Four poles of a 230/115 V transformer need an insulating carrier on an earthed steel plate. All positions are from the centre of the plate's top.

The plate is 20 mm deep and has M3 threads 27 mm to each side. Washers of 8 mm lie on it at 40 mm each side. Nothing may stand higher than 30 mm.

Each pole is a brass link, 7.8 x 19.2 x 1.9 mm with corners of 3 mm radius, lying front to back at 11 mm pitch. It has a 2.6 mm hole in its middle and M3 threads 5.4 mm in front and behind. Screw tips reach 5.1 mm below the link's top. Clamps 7.9 mm wide lie on the links, and neither may turn with a screw. Wires enter from front and rear.

Keep 5.5 mm between poles and from live metal to the plate. A clear cover snaps on at the ends: its hooks stand 23.5 to 26 mm out and 5.1 mm from the centreline, with 0.4 mm barbs that begin 4.5 mm below its seat, and reach 6 mm below it.

A screwdriver presses with 150 N. Flame-retardant, 6,000 a year.

Insulation, four bays and snap catches in one piece call for a moulding, here in V0 nylon with a slide at each end. It is 65 x 21 x 21 mm, which leaves 3.5 mm to the washers on the plate.

Links lie on a floor 9 mm up, so the lowest screw tip stays 5.8 mm above the plate. Bays 8.4 mm wide leave a link 0.3 mm a side and a clamp 0.25 mm, so neither can turn. The 2.6 mm barriers between them rise to 18 mm. Bays are open at front and rear for the wires, and the path round a barrier's end is about 6.5 mm.

A 2.4 mm peg passes through each link and is heat-staked to a 4 mm head.

The block is cored from below and from its ends, which keeps the outer walls near 1.3 mm. Each end has a notch for the M3 fixing screw. Its two catches narrow the notch to 5.2 mm from the centreline, so each hook must give 0.3 mm.

CAD program (build123d, mm):

```python
"""Terminal block."""

from math import radians, tan
from build123d import *

DRAFT = 0.5
SLOPE = tan(radians(DRAFT))
CORNER_R = 1
M3_CLEAR = 3.4
BLOCK_L, BLOCK_D, BLOCK_H, BLOCK_WALL = 65, 21, 21, 1.3
POLES, PITCH, BAY_W = 4, 11, 8.4
POLE_X = [(i - (POLES - 1) / 2) * PITCH for i in range(POLES)]
BAYS_L = (POLES - 1) * PITCH + BAY_W
FLOOR_H, FLOOR_T, BARRIER_H = 9, 2, 18
NOTCH_W, NOTCH_Z = 11.4, 11.5
NOTCH_X = BAYS_L / 2 + BLOCK_WALL
RIB_Y, POST_R, POCKET_R = 3.5, 1.5, 0.5
MIDDLE_POCKET, END_CELL = 2.4, 1.8
BLOCK_SCREW_X = 27
PEG_D = 2.4
PEG_HEAD_D = 4
PEG_HEAD_H = 1.3
LINK_T = 1.9
ROW_Y = 5.4
TIP_HOLE = 4
COVER_PLAY = 0.2
TAB_W, TAB_X = 10.2, 26
BARB, BARB_RAMP, CATCH_DROP = 0.4, 0.8, 4.5
CATCH_Y = TAB_W / 2 + 0.1  # a hook gives 0.3


def end_pockets():
    """The notch and the five pockets in the block's right end."""
    end = Plane.YZ.offset(BLOCK_L / 2)
    outer, shelf = BLOCK_D / 2 - BLOCK_WALL, NOTCH_Z - BLOCK_WALL
    with BuildPart() as part:
        with BuildSketch(end):
            for y, low, high in (RIB_Y + BLOCK_WALL / 2, BLOCK_WALL, shelf), (NOTCH_W / 2 + BLOCK_WALL, NOTCH_Z, BLOCK_H - BLOCK_WALL):
                with Locations((y, low)):
                    RectangleRounded(outer - y, high - low, POCKET_R, align=Align.MIN)
            mirror(about=Plane.YZ)
            with Locations((0, BLOCK_H)):
                RectangleRounded(NOTCH_W, 2 * (BLOCK_H - NOTCH_Z), POCKET_R)
        extrude(amount=BLOCK_L / 2 - NOTCH_X, dir=(-1, 0, 0), taper=DRAFT)
        with BuildSketch(end):
            with Locations((0, NOTCH_Z / 2)):
                RectangleRounded(2 * RIB_Y - BLOCK_WALL, shelf - BLOCK_WALL, POCKET_R)
        extrude(amount=MIDDLE_POCKET, dir=(-1, 0, 0), taper=DRAFT)
    return part.part


def sole_pockets():
    # a cell under each bay for the screws' tips, one in each end, and the holes for the screws
    with BuildPart() as part:
        with BuildSketch():
            with GridLocations(PITCH, 0, POLES, 1):
                RectangleRounded(BAY_W, BLOCK_D - 2 * BLOCK_WALL, CORNER_R)
            with GridLocations(BAYS_L + 2 * BLOCK_WALL + END_CELL, 0, 2, 1):
                RectangleRounded(END_CELL, 2 * RIB_Y - BLOCK_WALL, POCKET_R)
        extrude(amount=FLOOR_H - FLOOR_T, taper=DRAFT)
        with BuildSketch():
            with GridLocations(PITCH, 2 * ROW_Y, POLES, 2):
                Circle(TIP_HOLE / 2)
        extrude(amount=FLOOR_H)
        with BuildSketch():
            with GridLocations(2 * BLOCK_SCREW_X, 0, 2, 1):
                Circle(M3_CLEAR / 2 + NOTCH_Z * SLOPE)
        extrude(amount=BARRIER_H, taper=DRAFT)
    return part.part


staked = True

pockets, cells = end_pockets(), sole_pockets()
with BuildPart() as part:
    with BuildSketch(Plane.YZ) as section:
        Trapezoid(BLOCK_D, BLOCK_H, 90 - DRAFT, align=(Align.CENTER, Align.MIN))
        fillet(section.vertices().group_by(Axis.Y)[-1], POST_R)
    extrude(amount=BLOCK_L / 2, both=True)
    with PolarLocations(0, 2):
        add(pockets, mode=Mode.SUBTRACT)
    add(cells, mode=Mode.SUBTRACT)
    # four bays, and the cover's seat on the barriers
    with BuildSketch(Plane.XY.offset(FLOOR_H)):
        with GridLocations(PITCH, 0, POLES, 1):
            Rectangle(BAY_W, BLOCK_D)
    extrude(amount=BLOCK_H, taper=-DRAFT, mode=Mode.SUBTRACT)
    with BuildSketch(Plane.XY.offset(BARRIER_H)):
        Rectangle(BAYS_L, BLOCK_D)
        Rectangle(BLOCK_L, NOTCH_W - 2 * COVER_PLAY)
    extrude(amount=BLOCK_H, taper=-DRAFT, mode=Mode.SUBTRACT)
    barrier_ends = part.edges().filter_by(Axis.X).filter_by_position(Axis.Z, BARRIER_H - 0.1, BARRIER_H + 0.1)
    fillet(barrier_ends.filter_by_position(Axis.X, POLE_X[0], POLE_X[-1]), POST_R)
    # a catch for the cover on both sides of each notch: 10 degrees on the way in, 27 on the way out
    with BuildSketch(Plane.YZ.offset(NOTCH_X), Plane.YZ.rotated((0, 0, 180)).offset(NOTCH_X)):
        crest, wall = BARRIER_H - CATCH_DROP, CATCH_Y + 2 * BARB
        Polygon((CATCH_Y, crest), (wall, crest - 2 * BARB_RAMP), (wall, BARRIER_H), align=None)
        mirror(about=Plane.YZ)
    extrude(amount=TAB_X + COVER_PLAY - NOTCH_X)
    # a peg through each link, heat-staked to a head of the same volume
    with BuildSketch(Plane.XY.offset(FLOOR_H)):
        with GridLocations(PITCH, 0, POLES, 1):
            Circle(PEG_D / 2)
    extrude(amount=LINK_T)
    head = PEG_HEAD_D if staked else PEG_D
    with BuildSketch(Plane.XY.offset(FLOOR_H + LINK_T)):
        with GridLocations(PITCH, 0, POLES, 1):
            Circle(head / 2)
    extrude(amount=PEG_HEAD_H * (PEG_HEAD_D / head) ** 2)

result = part.part
```
